- Hinge and torque shaft of an elevator on an unmanned aircraft; one on each side, 40 a year.
- Datum: aircraft centreline, measured outward along the hinge.
- It turns in three fixed laminate ribs, each 4 thick with a 6.3 mm bore, centred at 170, 340 and 510.
- Between them sit two nylon elevator sections with 6.2 mm bores. Adhesive injected later bonds them to it, in two pockets of 30 mm each.
- A horn at 425, with a 6.1 mm bore through which it passes, drives the outer section. The inner one is driven through this part alone.
- Torque: the servo can give 3.2 N m, of which half goes on to the inner section. Swing ±25°.
- It is pushed in from the outer end, dry, before the wing tip is closed.
- The outermost rib can shift by 0.4 mm as the skins shrink at −20 °C.

This is a straight shaft with nothing on it, so I saw it from drawn tube and deburr both ends. The adhesive alone drives the inner section, so I also roughen the tube over the four pockets, centred at 212.5, 297.5, 382.5 and 467.5, and degrease it before it goes in. The bores ask for 6 mm outside, which leaves 0.15 mm all round in the hinge ribs, 0.1 mm in the sections and 0.05 mm in the horn, so without burrs it goes in dry and doesn't scrape.

Aluminium 6061-T6 with a 1 mm wall is enough. The worst torque is 1.6 N m past the middle rib. With a polar moment of 102 mm⁴ that is 1,600 × 3 / 102 = 47 MPa in shear. A solid rod would weigh 1.8 times as much for a strength I don't need. The bond is easy as well: 533 N at the surface over two pockets of 565 mm² each is about 0.5 MPa.

At 348 mm it runs from 166 to 514, 2 mm past the outer face of each end rib. When the cold shifts a rib by 0.4 mm, it still bears over its full width.

The part in build123d (millimetres):

```python
"""Elevator tube. z runs outward along the hinge from the tube's inner end, which lies 166 from the aircraft's centreline."""

from build123d import *

HALF_SPAN = 1065
TIP_FIN_THICK = 3
PANELS = {"canard": dict(x=486, z=325, root=85, tip=560, start=170, sections=2, clamps=(46, 136), hole=111, plate=(38, 158)),
          "wing": dict(x=1645, z=617, root=68, tip=HALF_SPAN - TIP_FIN_THICK, start=366, sections=4, clamps=(139, 229), hole=164, plate=(54, 237))}
RIB = 4
TUBE_WALL = 1
SECTION = 170
TORQUE_TUBE = 6
TUBE_SETBACK = {"canard": 0, "wing": 1.5}  # the elevon's tube ends clear of the boom rib, so that it floats as the skins shrink in the cold


def bore(point, way, d, depth):
    """A hole's room, from a point along a way."""
    return Solid.make_cylinder(d / 2, depth, Plane(point, z_dir=way))


def tube(d, wall, length, *holes):
    with BuildPart() as stock:
        with BuildSketch():
            Circle(d / 2)
            if wall:
                Circle(d / 2 - wall, mode=Mode.SUBTRACT)
        extrude(amount=length)
        for hole in holes:
            add(bore(*hole), mode=Mode.SUBTRACT)
    return stock.part


def hinge_y(panel, k):
    """Where a control surface's sections meet."""
    return PANELS[panel]["start"] + SECTION * k


def control_end(panel):
    return hinge_y(panel, PANELS[panel]["sections"])


def tube_start(panel):
    """The inner end of a control surface's torque tube."""
    return hinge_y(panel, 0) - RIB + TUBE_SETBACK[panel]


result = tube(TORQUE_TUBE, TUBE_WALL, control_end('canard') + RIB - tube_start('canard'))
```
